- Shuts the open front of a drive housing in a wafer-cassette lift, where a 25 mm coupling turns at 750 rpm.
- Heights are from the foot plate on which the housing stands; other sizes from the shaft's axis.
- Housing: front face 18 forward, 68 wide, up to height 98; its opening is 46 wide from height 45 up. M3 threads at heights 24 and 88, ±29.5 sideways. A motor plate continues the face to height 104.
- The housing slides on the foot plate when the belt is tensioned, and the cover moves with it.
- Room: screws beside the housing's foot reach height 12.7, from 35 sideways outward. On one side a cable clip reaches 2 forward of the axis at heights 61 to 69. The carriage passes 43 to the side.
- No load but handling. Filtered air, 18 to 28 °C, wiped with isopropanol.
- 150 a year.

This is a light guard, so 1 mm sheet is enough if its edges are stiff. It is laser cut and folded from 5052-H32, which takes an inside radius of 1 without cracking. Neither step needs a special tool for 150 a year.

The face is flat and covers housing and motor plate up to height 104. It starts 0.5 above the foot plate, so it doesn't scrape when the housing is moved to tension the belt.

A lip folded back along each side stiffens the sheet and stands 1 off the housing. The lips begin at height 13, just over the foot's screw heads. They are 16 deep, which ends them 1 short of the cable clip. Over the lips the cover is 72 wide, so the carriage clears it by 7.

Four 3.4 holes take the M3 screws. Each lip also has one 3.4 hole.

The model, in FreeCAD:

```python
"""Drive cover."""

import FreeCAD as App
import Part
from FreeCAD import Vector

CLEAR = {2: 2.4, 2.5: 2.9, 3: 3.4, 4: 4.5, 5: 5.5, 6: 6.6}
SHEET = 1
DRIVE_L = 98
DRIVE_T = 36
DRIVE_W = 68
DRIVE_COVER_SCREWS = [(x, s * 29.5) for x in (24, 88) for s in (-1, 1)]
DRIVE_COVER_LIP, DRIVE_COVER_LIP_X, DRIVE_COVER_GAP = 16, (13, 97), 0.5
LIP_HOLE_EDGE, LIP_HOLE_X = 4.5, 70
MOTOR_PLATE_T = 6


def about(width, middle=0):
    return (middle - width / 2, middle + width / 2)


def block(xs, ys, zs):
    return Part.makeBox(xs[1] - xs[0], ys[1] - ys[0], zs[1] - zs[0], Vector(xs[0], ys[0], zs[0]))


def drill(shape, way, mouths, d, depth):
    """Holes into a face that looks the given way."""
    return shape.cut([Part.makeCylinder(d / 2, depth, Vector(*p), -way) for p in mouths])


def folded(lip, face, side, zs, t):
    """A sheet folded to a channel, from the places of its middle line; the inside radius is one thickness."""
    def rounded(grow, radius):
        x = face + grow
        body = block((lip, x), about(2 * (side + grow)), zs)
        bends = [e for e in body.Edges
                 if abs(e.CenterOfMass.x - x) < 1e-6 and abs(e.CenterOfMass.y) > 1]
        return body.makeFillet(radius, bends)

    return rounded(t / 2, 2 * t).cut(rounded(-t / 2, t))


face, side = DRIVE_T / 2 + SHEET / 2, DRIVE_W / 2 + 1.5 * SHEET
lip = DRIVE_T / 2 + SHEET - DRIVE_COVER_LIP

cover = block(about(SHEET, face), about(DRIVE_W), (DRIVE_COVER_GAP, DRIVE_L + MOTOR_PLATE_T))
cover = cover.fuse(folded(lip, face, side, DRIVE_COVER_LIP_X, SHEET)).removeSplitter()
cover = drill(cover, Vector(1, 0, 0), [(DRIVE_T / 2 + SHEET, v, x) for x, v in DRIVE_COVER_SCREWS], CLEAR[3], SHEET)
cover = drill(cover, Vector(0, 1, 0), [(lip + LIP_HOLE_EDGE, DRIVE_W, LIP_HOLE_X)], CLEAR[3], 2 * DRIVE_W)

result = cover
Part.show(result)
```
